- Grips one blade of an NH1 fuse and leads 250 A to a cable lug. The blade is pushed in and drawn out each time the switch is worked.
- Datum: x from the fuse's middle, y from the pole's centre, z from the plastic seat under the contact.
- Blade: 6 mm thick, z 24.5 to 44.5, tip between x 64 and 71. It enters from above.
- Cable lug: M10 bolt at x 87.5, nut beneath, 20 Nm. The lug needs a flat face.
- Two 4 mm countersunk screws, heads 7.3 mm, at x 76, y ±14.5.
- Two steel rings of 2.5 mm wire, at x 45 and 63, add about 55 N each to the grip. Their ends press at z 31 and their lower runs cross at z 15.
- Room: x 41 to 105, 52 mm wide, up to z 44.
- Current density: about 3.5 A/mm² at most.
- 120,000 a year.

A jaw joined to a separate terminal would add a joint that heats, so both are one stamping in 2.5 mm copper, silver plated.

The strap is 30 mm wide, 75 mm² or 3.3 A/mm². Around the bolt and screws it widens to 41 mm, which keeps almost the same section beside the holes. The countersinks are 7.8 mm wide, so the screw heads lie below the face the cable lug sits on.

Two leaves rise from the strap's sides and close to 5 mm, so a 6 mm blade always spreads them. They toe in by 2 degrees to bear near the blade's middle, and their tips flare at 20 degrees to lead it in. Notches 5.5 mm deep let the rings through. They leave 2 x 14.5 x 2.5 = 72.5 mm², or 3.45 A/mm², the tightest place. Coned seats hold the ring ends. The inside bend radius is 3 mm, more than the thickness.

CAD program (CadQuery, mm):

```python
"""Contact. Lyre jaw and terminal strap in one stamping. The leaves toe in, and bear on the blade's middle with about 155 N, rings included.
Here z = 0 lies 19 mm below the plastic seat, so every z is 19 more than in the brief."""

from math import cos, radians, sin, tan
import cadquery as cq

JAW, JAW_GAP, TERMINAL_X, TERMINAL_HOLE = (41.5, 67), 5, 87.5, 10.5
COPPER, STRAP, STRAP_Z, STRAP_END, BEND_R = 2.5, 30, 19, 101, 3
SHIN, LAND, TIP, SLOPE, TOE_IN, FLARE = 2.6, 8.5, 4.5, 45, 2, 20
TAB_X = 70
TAB = 41
SCREW_X = 76
SCREW_Y = 14.5
SCREW_HOLE = 4.5
SCREW_SINK = 7.8
RING_R = 8
RING_X = (45, 63)
SEAT_D, SEAT_HOLE, NOTCH_WIDE, NOTCH_DEEP, CORNER = 3, 2, 8, 5.5, 1.5
MID_R = BEND_R + COPPER / 2
TOE = LAND * sin(radians(TOE_IN))
THIGH = (STRAP / 2 + MID_R - (JAW_GAP + COPPER) / 2 - TOE - 2 * MID_R * (1 - cos(radians(SLOPE)))) / sin(radians(SLOPE))
LEAF = ((90, SHIN), (SLOPE, THIGH), (TOE_IN - SLOPE, LAND), (-TOE_IN - FLARE, TIP))  # each bend and the flat after it
SEAT_Z = STRAP_Z + COPPER + BEND_R + SHIN + MID_R * (2 * sin(radians(SLOPE)) - sin(radians(TOE_IN))) + THIGH * cos(radians(SLOPE)) + LAND / 2
NOTCH_AT = THIGH - (2 * RING_R - LAND / 2 - MID_R * sin(radians(SLOPE))) / cos(radians(SLOPE))

jaw_middle = sum(JAW) / 2
jaw_length = JAW[1] - JAW[0]

leaf = cq.Workplane("YZ", origin=(jaw_middle, 0, STRAP_Z + COPPER / 2)).moveTo(0, 0).lineTo(STRAP / 2, 0)
heading = 0
for angle, length in LEAF:
    chord = 2 * MID_R * sin(radians(abs(angle) / 2))
    toward = radians(heading + angle / 2)
    heading += angle
    leaf = leaf.tangentArcPoint((chord * cos(toward), chord * sin(toward))).polarLine(length, heading)
leaf = leaf.wire()

contact = (
    cq.Workplane("XZ", origin=(jaw_middle, 0, STRAP_Z + COPPER / 2))
    .rect(jaw_length, COPPER)
    .sweep(leaf)
    .faces(">Z")
    .edges("not |X")
    .fillet(CORNER)
)

# Each spring passes through a notch, and its ends sit in coned seats
thigh = max(leaf.val().Edges(), key=lambda e: e.Length())
notch_plane = cq.Plane(
    origin=thigh.positionAt(NOTCH_AT / THIGH),
    xDir=(1, 0, 0),
    normal=cq.Vector(1, 0, 0).cross(thigh.tangentAt(0.5)),
)
notches = (
    cq.Workplane(notch_plane)
    .rarray(jaw_length, 1, 2, 1)
    .rect(2 * NOTCH_DEEP, NOTCH_WIDE)
    .extrude(COPPER, both=True)
    .edges(cq.selectors.ParallelDirSelector(notch_plane.zDir))
    .fillet(CORNER)
)
contact = contact.cut(notches)

for x in RING_X:
    seat_plane = cq.Plane(
        origin=(x, (JAW_GAP + TOE) / 2 + COPPER, SEAT_Z),
        xDir=(1, 0, 0),
        normal=(0, -tan(radians(TOE_IN)), 1),
    )
    seat = (
        cq.Workplane(seat_plane)
        .polyline([
            (0, 1),
            (SEAT_D / 2, 1),
            (SEAT_D / 2, 0),
            (SEAT_HOLE / 2, -(SEAT_D - SEAT_HOLE) / 2),
            (SEAT_HOLE / 2, -COPPER - 1),
            (0, -COPPER - 1),
        ])
        .close()
        .revolve(360, (0, 0, 0), (0, 1, 0))
    )
    contact = contact.cut(seat)

contact = contact.mirror("XZ", union=True)

strap = cq.Workplane("XY", origin=(JAW[0], 0, STRAP_Z)).box(
    STRAP_END - JAW[0], STRAP, COPPER, centered=(False, True, False)
)
tab = (
    cq.Workplane("XY", origin=(TAB_X, 0, STRAP_Z))
    .box(STRAP_END - TAB_X, TAB, COPPER, centered=(False, True, False))
    .edges("|Z")
    .fillet(CORNER)
)
contact = contact.union(strap.union(tab))

# The wide tab keeps 75 mm2 beside its holes; the screws' heads lie under the face that the cable lug bears on
result = (
    contact.copyWorkplane(cq.Workplane("XY", origin=(0, 0, STRAP_Z + COPPER)))
    .pushPoints([(TERMINAL_X, 0)])
    .hole(TERMINAL_HOLE)
    .pushPoints([(SCREW_X, -SCREW_Y), (SCREW_X, SCREW_Y)])
    .cskHole(SCREW_HOLE, SCREW_SINK, 90)
)
```
